- Job: the accent-coloured belt, buckle and chest plate on the front of a toy robot's white body.
- Datum: the body's middle plane, the seam plane between its front and rear shells, and the floor.
- Body under it: 70 mm wide and 27 mm deep ahead of the seam at 84 mm up, swelling to a 31 mm deep chest at 89 mm.
- Holes of 2.6 mm in the front shell: 9 mm either side at 94 mm up, 24 mm either side at 82.5 mm, and one in the middle at 78.3 mm. Their inner ends lie 29.8, 19 and 25 mm ahead of the seam, in that order, and can be reached before the shells close.
- The rear shell has a pocket on each side, 1.16 by 2.76 mm and 2.2 mm deep, 35.15 mm out and 83.8 mm up.
- In line with each pocket, the front shell has a groove 2.8 mm wide. It is 0.4 mm deep at the seam and runs out 7 mm ahead of it.
- A ridge, 1.2 mm wide and 0.4 mm high, runs up the middle of the chest from 98.6 mm.
- A round recess for the buckle, about 18 mm across, is centred 69.5 mm up.
- Load: a child's 90 N pull; falls of 0.85 m.
- 200,000 a year, one colour per shot, no paint.

Belt, chest plate and buckle share one colour, so they are one ABS moulding, and one shot replaces three. The back follows the body with 0.06 mm of play, and the band is 1.3 mm thick. The buckle is 16.4 mm across, which leaves an even gap in its recess.

Left solid, the buckle would be 3.7 mm thick, and the lower edge of the chest plate over 5 mm from front to back. Their faces would sink, and no paint hides it. Both are cored from behind, to walls of 2 mm. The button, 3.2 mm thick, and the roots of the pegs stay thicker than that. A faint sink can still show over them, so the first shots are checked for it.

Six 2.4 mm pegs pass through the shell. They are moulded about 2 mm too long and melted down to heads 3.8 mm across and 0.8 mm high. If one peg takes the whole 90 N, it is stretched to 90 / 4.2 = 21 MPa, and its head shears over π × 2.4 × 0.8 = 6 mm² at 15 MPa. Snap hooks would need more room and could be prised off.

The sixth peg stands in the middle of the buckle. Without it, a 90 N pull there would bend the band 4.6 mm higher up, where that is 17 mm wide: 90 × 4.6 / (17 × 1.34² / 6) = 81 MPa, and ABS breaks in bending at about 70 MPa. With it, the pull goes straight into the peg, at the 21 MPa above. If the buckle is gripped by its rim, its 2 mm face bends round the peg at 3 × 90 / (2π × 2²) × (1 + 1.35 × ln(7 / 1.2)) = 36 MPa. The front shell's designer is asked for a sixth 2.6 mm hole, in the middle at 69.5 mm up. The wall's inner face is 26.6 mm ahead of the seam there and a crank pin reaches 24.7 mm, so the 0.8 mm head clears the pin by 1.1 mm.

The ends of the band are the easiest place for a fingernail. Each has a tab, 1 by 2.6 mm, that reaches 2 mm past the seam into the rear shell's pocket. Once the shells are closed, the ends can't be lifted.

CAD program (FreeCAD, mm):

```python
"""Belt. Belt, chest plate and buckle. Its six pegs are moulded long and staked inside the front shell."""

import math
import FreeCAD as App
import Part
from FreeCAD import Vector

DRAFT, RIB_DRAFT = 1, 0.55
HIPS = ((45, 2, 2.5, 2.5, 2.2), (46, 11, 13, 11, 2.2), (49.5, 21.5, 20.5, 17, 2.3), (55, 30, 24.5, 21.5, 2.4), (61.5, 35.5, 26.5, 24, 2.5), (68, 38.3, 28, 25.5, 2.6),
        (73, 39.2, 28, 26, 2.6), (77.5, 38.2, 27.2, 26, 2.7), (80.5, 35.4, 27, 25.5, 2.7), (84, 35, 27, 25.5, 2.7), (95, 35, 27, 25.5, 2.7))
CHEST = ((85.4, 31, 23, 21.5, 2.8), (86.9, 37, 29, 26.8, 2.9), (89, 39, 31.4, 27.5, 3), (96, 40.2, 33.2, 28.5, 3), (104, 40.3, 33.6, 29, 3), (112, 40.3, 31.5, 28, 3.1),
         (120, 40.3, 26.5, 24, 3.3), (127, 40.3, 19, 18, 3.6), (131.5, 40, 11, 11, 4), (133.6, 38.5, 3, 3, 4))
RIDGE = ((0, 98), (1.2, 98), (1.2, 107), (0, 106.6))
BELT = ((0, 72), (7, 72.5), (10.5, 75.3, 4), (25, 78.3, 30), (42, 82.5), (42, 86.2), (0, 86.2))
BELT_T = 1.4
CORE_WALL = 2  # left round the cores behind the buckle and the chest plate
CHEST_PLATE = ((0, 84.2), (15, 85.3, 1), (16.8, 97.8, 0.8), (6, 97.8, 8), (0, 100))
CHEST_PLATE_FACE = ((82, 48, 31.3, 1, 2.6), (90, 48, 34, 1, 2.6), (102, 48, 35.2, 1, 2.6))
BUCKLE_Z, BUCKLE_D, BUCKLE_Y = 69.5, 16.4, -31.8
BUCKLE_SIDE = ((-20, 55), (-20, 73.7), (-29.5, 73.5), (-32.4, 69.6), (-32.4, 55))  # bevelled on top
BUTTON_Z, BUTTON_D, BUTTON_Y = 78.3, 8.4, -30
BELT_PEGS = ((-9, 94, -29.8, -33.2), (9, 94, -29.8, -33.2), (0, BUTTON_Z, -25, -28.4), (-24, 82.5, -19, -23.6), (24, 82.5, -19, -23.6),
             (0, BUCKLE_Z, -26.6, -30.3))  # x, z, y of the seat inside and of the root
BELT_TAB = ((35.15, 83.8), 1, 2.6)
BELT_TAB_L = 2
PEG_D, STAKE_D, STAKE_H = 2.4, 3.8, 0.8
PEG_LONGER = STAKE_H * (STAKE_D / PEG_D) ** 2


def tan(degrees):
    return math.tan(math.radians(degrees))


def spot(axis, along, u, v):
    """A point at u, v across an axis: (y, z) for x, (x, z) for y."""
    return Vector(along, u, v) if axis == "x" else Vector(u, along, v)


def both(half):
    """A symmetric outline from its right half, which starts on the middle line."""
    return [*half, *((-p[0], *p[1:]) for p in reversed(half) if p[0])]


def rect(at, w, h):
    return [(at[0] + a * w / 2, at[1] + b * h / 2) for a, b in ((-1, -1), (1, -1), (1, 1), (-1, 1))]


def outline(points, axis, along, inset=0):
    """A closed wire through corners (u, v) or (u, v, radius), drawn in by inset."""
    corners = [Vector(p[0], p[1], 0) for p in points]
    sense = math.copysign(1, sum(a.cross(b).z for a, b in zip(corners, corners[1:] + corners[:1])))
    runs = []
    for k, corner in enumerate(corners):
        a = (corner - corners[k - 1]).normalize()
        b = (corners[(k + 1) % len(corners)] - corner).normalize()
        corner = corner + Vector(-a.y - b.y, a.x + b.x, 0) * (sense * inset / (1 + a.dot(b)))
        turn = math.atan2(a.cross(b).z, a.dot(b))
        if len(points[k]) < 3 or not points[k][2]:
            run = [corner]
        else:
            r = max(points[k][2] - inset * sense * math.copysign(1, turn), 0.1)
            reach, bulge = r * math.tan(abs(turn) / 2), r * (1 / math.cos(turn / 2) - 1)
            run = [corner - a * reach, corner + (b - a).normalize() * bulge, corner + b * reach]
        runs.append([spot(axis, along, p.x, p.y) for p in run])
    edges = []
    for run, following in zip(runs, runs[1:] + runs[:1]):
        if len(run) == 3:
            edges.append(Part.Arc(*run).toShape())
        if (following[0] - run[-1]).Length > 1e-4:
            edges.append(Part.LineSegment(run[-1], following[0]).toShape())
    return Part.Wire(edges)


def prism(points, axis, start, end, draft=DRAFT, inset=0):
    """An outline extruded from start to end; it narrows by the draft, or widens if that is negative."""
    if not draft:
        return Part.Face(outline(points, axis, start, inset)).extrude(spot(axis, end - start, 0, 0))
    return Part.makeLoft([outline(points, axis, start, inset), outline(points, axis, end, inset + abs(end - start) * tan(draft))], True, True)


def peg(at, d, start, end, draft=DRAFT):
    """A round post or hole along y, d across at start."""
    length, base, way = abs(end - start), Vector(at[0], start, at[1]), Vector(0, end - start, 0)
    if not draft:
        return Part.makeCylinder(d / 2, length, base, way)
    return Part.makeCone(d / 2, d / 2 - length * tan(draft), length, base, way)


def turned(profile, placement):
    """A profile of (radius, height) or (radius, height, corner radius), revolved about the placement's z axis."""
    solid = Part.Face(outline(profile, "y", 0)).revolve(Vector(0, 0, 0), Vector(0, 0, 1), 360)
    solid.Placement = placement
    return solid


def even(rows, count=24):
    """Rows at even steps, on curves that pass through the given ones and never overshoot them."""
    steps = [math.hypot(b[0] - a[0], max(abs(v - u) for u, v in zip(a[1:], b[1:]))) for a, b in zip(rows, rows[1:])]
    rates = [[(v - u) / h for u, v in zip(a, b)] for a, b, h in zip(rows, rows[1:], steps)]
    slopes = [rates[0], *([2 * p * q / (p + q) if p * q > 0 else 0 for p, q in zip(a, b)] for a, b in zip(rates, rates[1:])), rates[-1]]
    out = []
    for i in range(count):
        s, k = i * sum(steps) / (count - 1), 0
        while k < len(steps) - 1 and s > steps[k]:
            s, k = s - steps[k], k + 1
        t, h = s / steps[k], steps[k]
        out.append([(1 + 2 * t) * (1 - t) ** 2 * a + t * (1 - t) ** 2 * h * p + t * t * (3 - 2 * t) * b + t * t * (t - 1) * h * q
                    for a, b, p, q in zip(rows[k], rows[k + 1], slopes[k], slopes[k + 1])])
    return out


def grown(rows, by):
    """Rows of (z, half width, depth, exponent) moved outward by a wall's thickness."""
    out = []
    for k, row in enumerate(rows):
        a, b = rows[max(k - 1, 0)], rows[min(k + 1, len(rows) - 1)]
        slopes = [(b[i] - a[i]) / (b[0] - a[0]) for i in (1, 2)]
        shift = -by * sum(s / math.hypot(1, s) for s in slopes) / 2
        sizes = [row[i] + by * math.hypot(1, s) + s * shift for i, s in enumerate(slopes, 1)]
        out.append([row[0] + shift, *sizes, row[3]])
    return out


def spline(points, start, end):
    """A cubic through points at parameters 0, 1, 2..., with the given derivatives at its ends."""
    last = len(points) - 1
    poles = [points[0], points[0] + start / 3, *points[1:-1], points[-1] - end / 3, points[-1]]
    # the poles settle to machine precision well within these rounds
    for _ in range(30):
        for i in range(1, last):
            low = 1 / 4 if i == 1 else 1 / 6
            high = 1 / 4 if i == last - 1 else 1 / 6
            poles[i + 1] = (points[i] - poles[i] * low - poles[i + 2] * high) * (1 / (1 - low - high))
    curve = Part.BSplineCurve()
    curve.buildFromPolesMultsKnots(poles, [4] + [1] * (last - 1) + [4], [float(k) for k in range(last + 1)], False, 3)
    return curve.toShape()


def arch(z, half, deep, n, past):
    """The front half of a full ellipse, leaning in from its base for draft. With past, the base lies that far behind the seam."""
    deep = deep + past
    lean = min(tan(1.5) * deep, 0.3 * half)
    turns = [k * math.pi / 400 for k in range(401)]
    rises = [math.sin(t) ** (2 / n) if 0 < k < 400 else 0 for k, t in enumerate(turns)]
    fine = [Vector((half - lean * r) * math.copysign(abs(math.cos(t)) ** (2 / n), math.cos(t)), past - deep * r, z) for t, r in zip(turns, rises)]
    run = [0]
    for a, b in zip(fine, fine[1:]):
        run.append(run[-1] + (b - a).Length)
    points, i = [fine[0]], 0
    for k in range(1, 12):
        s = run[-1] * k / 12
        while run[i + 1] <= s:
            i += 1
        points.append(fine[i] + (fine[i + 1] - fine[i]) * ((s - run[i]) / (run[i + 1] - run[i])))
    points.append(fine[-1])
    start, end = [Vector(-lean, way * deep, 0).normalize() * (run[-1] / 12) for way in (-1, 1)]
    return Part.Wire([spline(points, start, end), Part.LineSegment(points[-1], points[0]).toShape()])


def trunk_half(rows, by=0, past=0):
    """The front half of the trunk."""
    rows = grown([(z, half, front, n) for z, half, front, back, n in even(rows, 26)], by)
    return Part.makeLoft([arch(z, half, deep, n, past) for z, half, deep, n in rows], True, False, False, 8)


def relief(points, rows, rise, inset=0):
    """A raised panel that follows the trunk."""
    return prism(points, "y", 0, -40, DRAFT, inset).common(trunk_half(rows, rise))


def belt_tab(hand):
    (x, z), w, h = BELT_TAB
    return prism(rect((hand * x, z), w, h), "y", BELT_TAB_L, -7, -RIB_DRAFT)


def stake(at, root, seat, staked):
    """A peg along y, as moulded, or with its end melted down to a head on its seat."""
    if not staked:
        return peg(at, PEG_D, root, seat + PEG_LONGER, RIB_DRAFT)
    return peg(at, PEG_D, root, seat, RIB_DRAFT).fuse(peg(at, STAKE_D, seat, seat + STAKE_H, 0))


def buckle(by=0):
    """The buckle; with a negative by, the core behind it."""
    # the cone's seam is turned to the top, where the bevel takes it away
    disc = peg((0, BUCKLE_Z), BUCKLE_D + 2 * by, -22 + by, -40).rotated(Vector(0, 0, BUCKLE_Z), Vector(0, 1, 0), 90)
    dome = Part.makeSphere(17 + by, Vector(0, BUCKLE_Y + 17, BUCKLE_Z))
    return disc.common(dome).common(prism(BUCKLE_SIDE, "x", -15, 15, 0, -by))


staked = True

belt = relief(both(BELT), HIPS, BELT_T, -0.2)
belt = belt.fuse(relief(both(CHEST_PLATE), CHEST_PLATE_FACE, 0, -0.3))
belt = belt.fuse(buckle())
button = [(0, 0), (BUTTON_D / 2, 0), (BUTTON_D / 2 - 0.2, 3, 0.7), (2.6, 3, 0.4), (2.2, 2.3), (1.8, 3.4, 1.2), (0, 3.4)]
belt = belt.fuse(turned(button, App.Placement(Vector(0, BUTTON_Y + 3, BUTTON_Z), App.Rotation(Vector(1, 0, 0), 90))))
belt = belt.cut([trunk_half(HIPS, 0.06, 0.3), trunk_half(CHEST, 0.06, 0.3), relief(both(RIDGE), CHEST, 0.5, -0.1)])
# cores behind the buckle and the chest plate's lower edge, against sinks
belt = belt.cut([buckle(-CORE_WALL), relief(both(CHEST_PLATE), CHEST_PLATE_FACE, -CORE_WALL, CORE_WALL - 0.3)])
belt = belt.fuse([stake((x, z), root, seat, staked) for x, z, seat, root in BELT_PEGS] + [belt_tab(1), belt_tab(-1)])

result = belt.removeSplitter()
Part.show(result)
```
